An M5 screw with a Ø8.5 head pulls this part toward a housing face with about 1,200 N and so spreads two clamp shells that lock the end stops of an actuator. Measured from that face, the shells are 4 mm high and have seats of 30° half angle, opening from Ø6.2 to Ø8.5 at their top; a cover 6.5 mm thick surrounds the part with a slot 9 × 8.55 mm. The shells lie 23° below the slot's long axis and push back along those lines, the screw is worked at every resetting, and production is 1,500 a year.

A 30° half angle turns the screw's pull into side force on both shells, yet is steep enough to release when the screw is loosened. The cone tapers from Ø8.5 to Ø6.2 to match their seats.

Above the taper, a plain Ø8.5 length fits the slot. It has 0.05 mm of play across, where the cover must take the shells' combined push, and 0.5 mm along, of which the bore's play on the screw lets it use 0.3 mm, so the cone can float and share its force between them. It ends 6.8 mm above the face, 0.3 mm proud of the cover, so that the screw head presses on the cone and never on the cover.

The bore is Ø5.3 for the M5 screw. That leaves a wall of only 0.45 mm at the tip, so the part is heat-treated 42CrMo4. A sharp mouth would foul the fillet under the screw head, which may reach Ø5.7: the head would ride on that edge and hinder the cone's float. So the mouth has a 0.4 mm chamfer at 45°, to Ø6.1; with the cone 0.15 mm off the screw's centre, the fillet needs Ø6.0. Under the head, 1,200 N over the 27.5 mm² left gives 44 MPa. It is turned complete in one chucking and blackened.

The model, in FreeCAD:

```python
"""Clamp cone."""

import math

import FreeCAD as App
import Part
from FreeCAD import Vector

SHELL_H = 4
CONE_D, CONE_TIP_D, CONE_BORE, CONE_ANGLE, CONE_TOP = 8.5, 6.2, 5.3, 30, 6.8
CONE_MOUTH = 0.4  # chamfer that clears the fillet under the screw's head, wherever the cone floats
CONE_SLOPE = math.tan(math.radians(CONE_ANGLE))
CONE_TIP = SHELL_H - (CONE_D - CONE_TIP_D) / 2 / CONE_SLOPE


def half_section(points):
    """The face of a turned shape, from its (diameter, z) corners."""
    corners = [Vector(d / 2, 0, z) for d, z in points]
    return Part.Face(Part.makePolygon(corners + corners[:1]))


CONE_OUTLINE = [(CONE_TIP_D, CONE_TIP), (CONE_D, SHELL_H), (CONE_D, CONE_TOP)]

mouth = [(CONE_BORE + 2 * CONE_MOUTH, CONE_TOP), (CONE_BORE, CONE_TOP - CONE_MOUTH)]
section = half_section(CONE_OUTLINE + mouth + [(CONE_BORE, CONE_TIP)])
cone = section.revolve(Vector(0, 0, 0), Vector(0, 0, 1), 360)

result = cone
Part.show(result)
```
